Things dropped between two telescoping tubes would jam their guides; this collar closes the gap at the top of the outer one. That tube is 166 mm square with 12 mm corners, a 5 mm wall and M6 screw ports at (±73, ±73) mm from the axis. A 142 mm square tube, also with 12 mm corners, slides through it over 330 mm and has a hard anodised surface that must not be scratched. At its lowest, a plate on the sliding tube stops 36 mm above the outer tube's end. A finger needs 25 mm of that, above the collar and whatever holds it. The column runs dry and indoors, and 40 are built a year.

Acetal won't scratch the anodised tube if the two touch, and it needs no grease. The collar is flat, so it is laser-cut from 6 mm sheet.

Its outside matches the tube, 166 mm square with 12 mm corners. The opening is 143 mm square with 12.5 mm corners, which leaves 0.5 mm all round the sliding tube. That stops screws and grit, though not fine dust; a rubbing lip would add drag.

The height is tight. Collar 6 mm, M6 washer 1.6 mm and button head 3.3 mm make 10.9 mm, so 25.1 mm stays free for a finger. Four 6.6 mm holes meet the corner ports, with 4 mm of material left between hole and opening.

CAD program (build123d, mm):

```python
"""Middle wiper."""

from build123d import *

CLEARANCE = {3: 3.4, 4: 4.5, 5: 5.5, 6: 6.6, 8: 9}
TUBES = {"outer": (190, 72, 619), "middle": (166, 239, 752), "inner": (142, 348, 893)}  # across, bottom, top
TUBE_CORNER = 12
PORT_INSET = 10
WIPER_T = 6
CUT, CENTRE = Mode.SUBTRACT, [(0, 0)]


def ports(tube):
    reach = TUBES[tube][0] / 2 - PORT_INSET
    return [(x, y) for x in (-reach, reach) for y in (-reach, reach)]


def outline(corners, plane=Plane.XY):
    """A sketch through corners (x, y), or (x, y, radius) where they are round."""
    with BuildSketch(plane) as sketch:
        points = [c[:2] for c in corners]
        clockwise = sum(a[0] * b[1] - a[1] * b[0] for a, b in zip(points, points[1:] + points[:1])) < 0
        Polygon(*(points[::-1] if clockwise else points), align=None)
        for x, y, radius in (c for c in corners if len(c) > 2 and c[2]):
            fillet(sketch.vertices().sort_by_distance((x, y, 0))[0], radius)
    return sketch.sketch


def prism(corners, z0, z1, plane=Plane.XY, mode=Mode.ADD):
    extrude(outline(corners, plane.offset(min(z0, z1))), abs(z1 - z0), dir=plane.z_dir, mode=mode)


def block(x0, x1, y0, y1, z0, z1, radius=0, plane=Plane.XY, mode=Mode.ADD):
    prism([(x0, y0, radius), (x1, y0, radius), (x1, y1, radius), (x0, y1, radius)], z0, z1, plane, mode)


def boss(diameter, z0, z1, at=CENTRE, plane=Plane.XY, mode=Mode.ADD):
    with BuildSketch(plane.offset(min(z0, z1))) as sketch:
        with Locations(*at):
            Circle(diameter / 2)
    extrude(sketch.sketch, abs(z1 - z0), dir=plane.z_dir, mode=mode)


def bore(diameter, z0, z1, at=CENTRE, plane=Plane.XY):
    boss(diameter, z0, z1, at, plane, CUT)


name = "middle"
runner = "inner"

half, opening = TUBES[name][0] / 2, TUBES[runner][0] / 2 + 0.5
with BuildPart() as collar:
    block(-half, half, -half, half, 0, WIPER_T, TUBE_CORNER)
    block(-opening, opening, -opening, opening, 0, WIPER_T, TUBE_CORNER + 0.5, mode=CUT)
    bore(CLEARANCE[6], 0, WIPER_T, ports(name))

result = collar.part
```
